Rear end of a servo motor. Datum: shaft axis and housing seam, z = 0, front +z, y up.

- Housing: 55 mm across, corner grooves R4.5 about (±22.3, ±22.3); bore 49 H7, O-ring 46 x 1.5; M3 tie screws at (±14.6, ±23.5), ending z -7.3.
- Bearing 22 x 7, rear face z -4, 108 N rearward; in front a shim, 0.5 mm nominal and picked from 0.2 to 0.8 in steps of 0.05, and the brake's 2 mm pilot.
- Brake face z 5.5; M3 screws on radius 19, every 90 degrees from 0. An earth screw shares the 270 degree hole from z -7.5.
- Lead passage: 3.6 mm wide, radius 19.2, 38 degrees about 135.
- Encoder: 36 mm, face z -20; M3 at (±20.4, 0); its 40 mm ring floats 0.5 mm axially.
- Connectors: top y 27.5, centres x ±14, z -24; 15 mm ports, M3 on a 19.8 mm square.
- Cover: z -39.5; M3 at (±21.5, 19), (±20.3, -15).
- IP65, dust-tight and jet-proof; 10,000 yearly.

One piece has to hold bearing, brake, encoder and connectors in line. Its bosses and hollow would take long to mill, so it is die-cast in A380 with 1 degree of draft outside and at least 2 inside. Only the faces that matter are cut.

Spigot and bearing seat are turned in one clamping, so the bearing runs true to the housing. The seat is 9.5 mm deep: 7 for the bearing, 0.5 for the shim and 2 for the pilot, which clamps the outer ring. A bearing may be 0.12 mm narrower than 7, so the shim is picked to suit the measured parts. A lip behind takes the 108 N.

A 4 mm bulkhead carries the brake, with ribs under its screws. An 11 mm neck follows the housing, then the block squares out for the connectors. Its walls are 2.8 mm at the rear face.

The roof is 4 mm, thinner than the 5.8 mm drilled screw holes. Two ribs beneath keep the inner holes blind and the motor tight. They are milled back where the encoder's ring floats.

The part in build123d (millimetres):

```python
"""Rear block."""

import functools
import math
from build123d import *

FRAME = 55
AXIS_H = FRAME / 2
NECK_L = 11
BLOCK_L = 28.5
MOUNT_CIRCLE = 63
LEAD_IN = 0.4
STOCK = 0.5  # left on die castings for machining
DRAFT_OUT, DRAFT_IN = 1, 2
PITCH = {3: 0.5, 4: 0.7}
DRILL_POINT = 140
SIDE_END = (24.1, 19)
EAR = (18.6, 25)
FLAT_HALF = 15
GROOVE_R = 4.5
TIE_AT = (14.6, 23.5)
BORE_D = 49
SPIGOT_D, SPIGOT_L = BORE_D - 0.03, 5.5
RING_GROOVE_D, RING_GROOVE_W, RING_GROOVE_AT = 46.6, 2, 1.75
REAR_BEARING = (8, 22, 7)
BLOCK_END = -NECK_L - BLOCK_L
BLOCK_CHAMFER = 1.3
NECK_SIDE = ((27.2, 19), (24.8, 19))  # upper and lower end of its side, where the neck meets the block
RUN_OUT, RUN_OUT_R = 8, 3  # of the lower grooves
BLOCK_WALL, ROOF_T, NECK_ROOM_D = 2.8, 4, 46.8
BULKHEAD_T, BLOCK_HUB_D, BLOCK_HUB_Z, BLOCK_LIP_D = 4, 28, -7.5, 17
REAR_SEAT_Z = -4
BOSS_D, BOSS_ANGLE = 6, 27
WINDOW_R, WINDOW_W, WINDOW_ANGLE, WINDOW_SPAN = 19.2, 3.6, 135, 38
PORT_D, PORT_DEPTH = 15, 7
ROOF_RIB_W, ROOF_RIB_H, ROOF_RIB_Z = 4.4, 3.2, -37  # they keep the inner holes of the pad blind
COVER_SCREWS = [(side * u, v) for u, v in ((21.5, 19), (20.3, -15)) for side in (1, -1)]
BRAKE_SCREW_R = 19
ENCODER_Z = -20
ENCODER_SCREW_R = 20.4
SPRING_RING_D = 40
SPRING_ROOM_D, SPRING_ROOM_Z, SPRING_ROOM_SPAN = SPRING_RING_D + 1, ENCODER_Z + 4, 40  # milled from the roof ribs, so that the ring floats clear of them
CONNECTOR_Y, CONNECTOR_Z = 14, -24
BASE_PITCH = 19.8


def polar(r, angle):
    return r * math.cos(math.radians(angle)), r * math.sin(math.radians(angle))


def slope(angle):
    return math.tan(math.radians(angle))


def corners(u, v):
    return [(u, v), (-u, v), (-u, -v), (u, -v)]


TIES = corners(*TIE_AT)
MOUNTS = corners(*polar(MOUNT_CIRCLE / 2, 45))
BRAKE_SCREWS = [polar(BRAKE_SCREW_R, 90 * k) for k in range(4)]
EARTH_SCREW = BRAKE_SCREWS[3]
ENCODER_SCREWS = [(ENCODER_SCREW_R, 0), (-ENCODER_SCREW_R, 0)]
BASE_SCREWS = corners(BASE_PITCH / 2, BASE_PITCH / 2)
PORTS = [(side * CONNECTOR_Y, CONNECTOR_Z) for side in (-1, 1)]
PAD_SCREWS = [(u + du, z + dz) for u, z in PORTS for du, dz in BASE_SCREWS]
TIE_HOLE = (3, 8.1, 9.2)
BRAKE_HOLE = (3, 6.5, 7.7)
COVER_HOLE = (3, 5.6, 6.6)
PAD_HOLE = (3, 4.8, 5.8)
ENCODER_HOLE = (3, 8.5, 9.5)


def half_section(points):
    """The half section of a round piece, from (radius, z) corners."""
    with BuildSketch(Plane.XZ) as section:
        Polygon(*points, align=None)
    return section.sketch


def tube_section(bore, outside, z0, z1):
    return half_section([(bore / 2, z0), (outside / 2, z0), (outside / 2, z1), (bore / 2, z1)])


@functools.cache
def tapped(d, depth, drilled):
    """A blind tapped hole from z = 0 down, with its drill point."""
    core = (d - PITCH[d]) / 2
    with BuildPart() as hole:
        revolve(half_section([(0, 0), (d / 2, 0), (d / 2, -depth), (core, -depth), (core, -drilled), (0, -drilled - core / slope(DRILL_POINT / 2))]), Axis.Z)
    return hole.part


def top_plane(z=0):
    """The top of the motor; x runs across it and y toward the rear."""
    return Plane(origin=(0, AXIS_H, z), x_dir=(1, 0, 0), z_dir=(0, 1, 0))


def rear_plane(z):
    return Plane(origin=(0, 0, z), x_dir=(1, 0, 0), z_dir=(0, 0, -1))


def spigot_outline(shoulder, way):
    """Shoulder and spigot of an end piece, with the lead-in at its tip."""
    tip = shoulder + way * SPIGOT_L
    return [(FRAME * 0.72, shoulder), (SPIGOT_D / 2, shoulder), (SPIGOT_D / 2, tip - way * 0.6), (SPIGOT_D / 2 - 0.6, tip)]


def ring_groove(shoulder, way):
    return sorted(shoulder + way * z for z in (RING_GROOVE_AT, RING_GROOVE_AT + RING_GROOVE_W))


GROOVE_BOX = 20
GROOVES = corners(*[MOUNTS[0][0] - GROOVE_R + GROOVE_BOX / 2] * 2)


def body_outline(side_ends=(SIDE_END, SIDE_END), z=0, size=1):
    """The section of housing and neck before their corners are grooved."""
    with BuildSketch(Plane.XY.offset(z)) as outline:
        with BuildLine():
            for way, end in zip((1, -1), side_ends):
                points = [(size * u, size * way * v) for u, v in ((AXIS_H, 0), end, EAR, (FLAT_HALF, AXIS_H), (0, AXIS_H))]
                TangentArc(*points[:2], tangent=(0, way))
                Polyline(*points[1:])
            mirror(about=Plane.YZ)
        make_face()
    return outline.sketch


BLOCK_TAPER = BLOCK_L * slope(DRAFT_OUT)
BLOCK_BORE = [(REAR_BEARING[1] / 2 + LEAD_IN, SPIGOT_L), (REAR_BEARING[1] / 2, SPIGOT_L - LEAD_IN), (REAR_BEARING[1] / 2, REAR_SEAT_Z), (BLOCK_LIP_D / 2 - 0.3, REAR_SEAT_Z)]


def block_outline(top, inset=0, z=0):
    """Square shoulders for the connectors above, the housing's outline below."""
    with BuildSketch(Plane.XY.offset(z)) as outline:
        with BuildLine():
            shoulder = top + inset
            side = Polyline((0, shoulder), (AXIS_H - shoulder + AXIS_H - BLOCK_CHAMFER, shoulder), (AXIS_H, AXIS_H - BLOCK_CHAMFER), (AXIS_H, 0))
            TangentArc(side @ 1, (NECK_SIDE[1][0], -NECK_SIDE[1][1]), tangent=(0, -1))
            Polyline(*[(u, -v) for u, v in (NECK_SIDE[1], EAR, (FLAT_HALF, AXIS_H), (0, AXIS_H))])
            mirror(about=Plane.YZ)
        make_face()
        if inset:
            offset(amount=-inset, kind=Kind.INTERSECTION)
    return outline.sketch


def block_mouth(boss_d, z=0):
    """The opening in the block's rear face, round the bosses of the cover screws."""
    with BuildSketch() as lobe:
        Polygon((-boss_d, 0), *[(2 * boss_d, side * 3 * boss_d * slope(30)) for side in (-1, 1)], align=None)
        fillet(lobe.vertices().sort_by(Axis.X)[0], boss_d / 2)
    with BuildSketch(Plane.XY.offset(z)) as mouth:
        add(block_outline(AXIS_H, BLOCK_TAPER + BLOCK_WALL))
        with Locations((0, AXIS_H)):
            Rectangle(FRAME, 2 * ROOF_T, mode=Mode.SUBTRACT)
        with Locations(*[(u + math.copysign(5, u), v + math.copysign(5, v)) for u, v in COVER_SCREWS[:2]]):
            RectangleRounded(10 + boss_d, 10 + boss_d, boss_d / 2, mode=Mode.SUBTRACT)
        with Locations(*[Pos(place) * Rot(0, 0, angle) for place, angle in zip(COVER_SCREWS[2:], (-BOSS_ANGLE, 180 + BOSS_ANGLE))]):
            add(lobe.sketch, mode=Mode.SUBTRACT)
    return mouth.sketch


def window_outline(z, width=WINDOW_W, radius=WINDOW_R):
    with BuildSketch(Plane.XY.offset(z)) as window:
        with BuildLine(mode=Mode.PRIVATE):
            arc = CenterArc((0, 0), radius, WINDOW_ANGLE - WINDOW_SPAN / 2, WINDOW_SPAN)
        SlotArc(arc, width)
    return window.sketch


@functools.cache
def block_room():
    """All that the rear core of the die forms."""
    mouth, floor, step = BLOCK_END - STOCK, SPIGOT_L - BULKHEAD_T, -NECK_L - 3
    with BuildPart() as room:
        # the round room in the neck, with the bearing hub and the feet of the lower cover bosses
        with BuildSketch(Plane.XY.offset(mouth)):
            Circle(NECK_ROOM_D / 2)
        extrude(amount=floor - mouth, taper=DRAFT_IN)
        with BuildSketch(Plane.XY.offset(BLOCK_HUB_Z)):
            Circle(BLOCK_HUB_D / 2)
        extrude(amount=floor - BLOCK_HUB_Z, taper=-3, mode=Mode.SUBTRACT)
        fillet(room.edges().group_by(Axis.Z)[-1], 0.8)
        with BuildSketch(Plane.XY.offset(mouth)):
            with Locations(*COVER_SCREWS[2:]):
                Circle(BOSS_D / 2 + 0.1)
        extrude(amount=floor - mouth, taper=-DRAFT_IN, mode=Mode.SUBTRACT)
        extrude(block_mouth(BOSS_D, mouth), step - mouth, dir=(0, 0, 1), taper=DRAFT_IN)
        # ribs for the brake screws, bosses for the encoder, ribs under the pad
        with BuildSketch(Plane.XY.offset(BLOCK_HUB_Z)):
            with PolarLocations(BRAKE_SCREW_R, 4):
                Rectangle(14, BOSS_D - 0.4)
        extrude(amount=floor - BLOCK_HUB_Z, taper=-2, mode=Mode.SUBTRACT)
        with BuildSketch(Plane.XY.offset(ENCODER_Z - STOCK)):
            with PolarLocations(ENCODER_SCREW_R + 4, 2):
                SlotCenterToCenter(8, BOSS_D - 0.4)
        extrude(amount=floor - ENCODER_Z + STOCK, taper=-DRAFT_IN, mode=Mode.SUBTRACT)
        with BuildSketch(Plane.XY.offset(ROOF_RIB_Z)):
            with Locations(*[(side * (CONNECTOR_Y - BASE_PITCH / 2), AXIS_H - ROOF_T) for side in (1, -1)]):
                SlotOverall(2 * ROOF_RIB_H, ROOF_RIB_W, rotation=90)
        extrude(amount=floor - ROOF_RIB_Z, taper=-DRAFT_IN, mode=Mode.SUBTRACT)
        extrude(window_outline(floor), BULKHEAD_T + STOCK, dir=(0, 0, 1), taper=3)
    return room.part


@functools.cache
def block_casting():
    front, seat = SPIGOT_L + STOCK, REAR_BEARING[1] / 2
    with BuildPart() as casting:
        loft([body_outline(NECK_SIDE, -NECK_L), body_outline(z=STOCK, size=1 - NECK_L * slope(DRAFT_OUT) / AXIS_H)], ruled=True)
        # the upper grooves of the housing go on to the block, and the lower ones run out in the neck
        with BuildSketch(Plane.XY.offset(-NECK_L)):
            with Locations(*GROOVES[:2]):
                RectangleRounded(GROOVE_BOX, GROOVE_BOX, GROOVE_R)
        extrude(amount=NECK_L + 1, taper=-DRAFT_OUT, mode=Mode.SUBTRACT)
        with BuildPart(mode=Mode.SUBTRACT) as run_out:
            with BuildSketch(Plane.XY.offset(-RUN_OUT)):
                with Locations(*GROOVES[2:]):
                    RectangleRounded(GROOVE_BOX, GROOVE_BOX, GROOVE_R)
            extrude(amount=RUN_OUT + 1, taper=-DRAFT_OUT)
            fillet(run_out.edges().group_by(Axis.Z)[0], RUN_OUT_R)
        extrude(block_outline(AXIS_H + BLOCK_TAPER + 0.3, z=-NECK_L), BLOCK_L + STOCK, dir=(0, 0, -1), taper=DRAFT_OUT)
        revolve(half_section([(0, STOCK), (SPIGOT_D / 2 + 0.6, STOCK), (SPIGOT_D / 2 + 0.4, front), (0, front)]), Axis.Z)
        add(block_room(), mode=Mode.SUBTRACT)
        revolve(half_section([(0, front), (seat - 0.25, front), (seat - 0.8, REAR_SEAT_Z + STOCK), (BLOCK_LIP_D / 2 + 0.2, REAR_SEAT_Z + STOCK),
                              (BLOCK_LIP_D / 2, BLOCK_HUB_Z), (0, BLOCK_HUB_Z)]), Axis.Z, mode=Mode.SUBTRACT)
    return casting.part


front = spigot_outline(0, 1)
with BuildPart() as block:
    add(block_casting())
    revolve(half_section([(front[0][0], 10), *front, *BLOCK_BORE, (0, REAR_SEAT_Z), (0, 10)]), Axis.Z, mode=Mode.SUBTRACT)
    revolve(tube_section(RING_GROOVE_D, FRAME, *ring_groove(0, 1)), Axis.Z, mode=Mode.SUBTRACT)
    split(bisect_by=Plane.XY.offset(BLOCK_END), keep=Keep.TOP)
    split(bisect_by=top_plane(), keep=Keep.BOTTOM)
    with Locations(*TIES):
        add(tapped(*TIE_HOLE), mode=Mode.SUBTRACT)
    with Locations(*[(u, v, SPIGOT_L) for u, v in BRAKE_SCREWS if (u, v) != EARTH_SCREW]):
        add(tapped(*BRAKE_HOLE), mode=Mode.SUBTRACT)
    with Locations((*EARTH_SCREW, SPIGOT_L)):
        Hole(1.5, SPIGOT_L - BLOCK_HUB_Z + 1)
    with Locations(rear_plane(BLOCK_END)), Locations(*[(u, -v) for u, v in COVER_SCREWS]):
        add(tapped(*COVER_HOLE), mode=Mode.SUBTRACT)
    with Locations(rear_plane(ENCODER_Z)), Locations(*ENCODER_SCREWS):
        Cylinder(BOSS_D / 2, 2, align=(Align.CENTER, Align.CENTER, Align.MIN), mode=Mode.SUBTRACT)
        add(tapped(*ENCODER_HOLE), mode=Mode.SUBTRACT)
    with BuildSketch(Plane.XY.offset(SPRING_ROOM_Z)):
        with BuildLine(mode=Mode.PRIVATE):
            arc = CenterArc((0, 0), (SPRING_ROOM_D - BOSS_D) / 2, 90 - SPRING_ROOM_SPAN / 2, SPRING_ROOM_SPAN)
        SlotArc(arc, BOSS_D)
    extrude(amount=SPRING_ROOM_Z - BLOCK_END, dir=(0, 0, -1), mode=Mode.SUBTRACT)
    with Locations(top_plane()):
        with Locations(*[(u, -z) for u, z in PORTS]):
            CounterSinkHole(PORT_D / 2, PORT_D / 2 + LEAD_IN, PORT_DEPTH, 90)
        with Locations(*[(u, -z) for u, z in PAD_SCREWS]):
            add(tapped(*PAD_HOLE), mode=Mode.SUBTRACT)

result = block.part
```
